Up to six thin wires run along the axis of a robot's wrist joint, through a hollow motor shaft that spins at 3,000 rpm. A part is needed that keeps them off the shaft and also turns a small encoder ring at the rear by the joint's output angle. From the output flange's outer face, the flange offers a 10 mm bore that is 6.5 mm long. The shaft, bored 12 mm, reaches from 7.5 to 81 mm. A fixed circuit board with an 11.6 mm hole lies from 84 to 85.6 mm. The encoder ring, of 10.5 mm bore, starts at 87 mm; it is shifted by up to 0.5 mm either way when set, and an M2 set screw clamps it at 90 mm. The ring has its own bearing, so only slight friction must be overcome. Yearly, 1,800 are made.

Wires want the widest bore, and the spinning shaft leaves only 12 mm. The tube is Ø11 outside, 0.5 mm clear of the shaft and 0.3 mm clear of the board all round, and bored 8 mm. That gives a 1.5 mm wall over most of its 91.9 mm length. Precision tube in 7075-T6 brings the bore with it, so only the ends are turned.

The front end is Ø10.04 for a press fit in the flange, which needs no screw where there is no room for one. The rear end is Ø10.46, so the encoder ring slides on with little play; its step lies 0.5 mm before the ring, to leave the setting range free.

A milled flat, 5 mm from the axis, takes the set screw. The ring can't slip on it and goes back at the same angle after service. The wall under the flat is still 1 mm. Both ends of the bore are broken by 0.3 mm, to spare the wires.

The model, in CadQuery:

```python
"""Small cable tube. z = 0 lies at the joint's centre; the flange's outer face is at z = -57, and the encoder ring toward +z."""

import math
import cadquery as cq

SLIP = 0.04
PRESS = 0.04
EDGE = 0.3
SEAT_DEPTH = 4
CARRIER_T = 5.5
END_TURNS = 3.5
PLATE_T = 4
PILOT_L = 1.5
RING_T = 1.5
RING_HUB = 3.5
CHIP_H, SOLDER_T, AIR_GAP, SET_RANGE = 0.9, 0.05, 0.35, 0.5  # a ring slides either way until it lies on a feeler foil on its chip
READ_GAP = CHIP_H + SOLDER_T + AIR_GAP
BOARD_T = 1.6
ENCODER_UP = 7


class Size:
    """One size of joint. z runs along its axis toward the cap, x along the side port."""

    def __init__(
        s,
        nose,  # centre to the turning seam
        spline_up,  # seam to the reducer
        gear_l,
        motor_sink,  # how far the motor lies in the carrier's flange
        stack,
        tip_seal,  # bore, outside, width
        shaft_bore,
        brake_l,
    ):
        s.tube_d, s.tube_end_d, s.tube_bore = shaft_bore - 1, shaft_bore - 2, shaft_bore - 4
        s.tube_top_d = s.tube_d - 0.5  # leaves a 1 mm wall under the flat
        # levels, from the output to the cap
        s.z_flange = -nose - SEAT_DEPTH
        s.z_spline = spline_up - nose
        s.z_tip = s.z_spline - tip_seal[2] - 0.5
        s.z_tube = s.z_tip - 1
        s.z_gear = s.z_spline + gear_l
        s.z_shoulder = s.z_gear + CARRIER_T
        s.z_floor = s.z_shoulder - motor_sink
        s.z_stack = s.z_floor + 1 + END_TURNS
        s.z_leads = s.z_stack + stack + END_TURNS
        s.z_plate = s.z_leads + 2 * PILOT_L
        s.z_brake = s.z_plate + PLATE_T
        s.z_encoder = s.z_brake + brake_l + ENCODER_UP
        s.z_spider = s.z_encoder + BOARD_T
        s.z_ring = s.z_spider + READ_GAP


SMALL = Size(nose=53, spline_up=7, gear_l=23.5, motor_sink=0, stack=10,
             tip_seal=(14, 20, 3), shaft_bore=12, brake_l=12)


def eased(points):
    """An outline of (r, z); a third number chamfers that corner."""
    out = []
    for k, (r, z, *size) in enumerate(points):
        if not size:
            out.append((r, z))
            continue
        for other in (points[k - 1], points[(k + 1) % len(points)]):
            f = size[0] / math.hypot(other[0] - r, other[1] - z)
            out.append((r + (other[0] - r) * f, z + (other[1] - z) * f))
    return out


def cable_tube_outline(j):
    seat, tail, r = (j.tube_end_d + PRESS) / 2, (j.tube_top_d - SLIP) / 2, j.tube_d / 2
    step, top = j.z_ring - SET_RANGE, j.z_ring + RING_T + RING_HUB
    return [(j.tube_bore / 2, j.z_flange, EDGE), (seat, j.z_flange, EDGE), (seat, j.z_tube), (r, j.z_tube),
            (r, step), (tail, step), (tail, top, EDGE), (j.tube_bore / 2, top, EDGE)]


def tube_flat(j):
    """The output ring's set screw bears on it, so that the ring goes back at the same angle and can't slip: its x, and where it starts."""
    return j.tube_end_d / 2, j.z_ring + RING_T


j = SMALL

x, z = tube_flat(j)
flat = (
    cq.Workplane("XY", origin=(x, 0, z))
    .box(j.tube_d, j.tube_d, RING_HUB, centered=(False, True, False))
)

result = (
    cq.Workplane("XZ")
    .polyline(eased(cable_tube_outline(j)))
    .close()
    .revolve(360, (0, 0, 0), (0, 1, 0))
    .cut(flat)
)
```
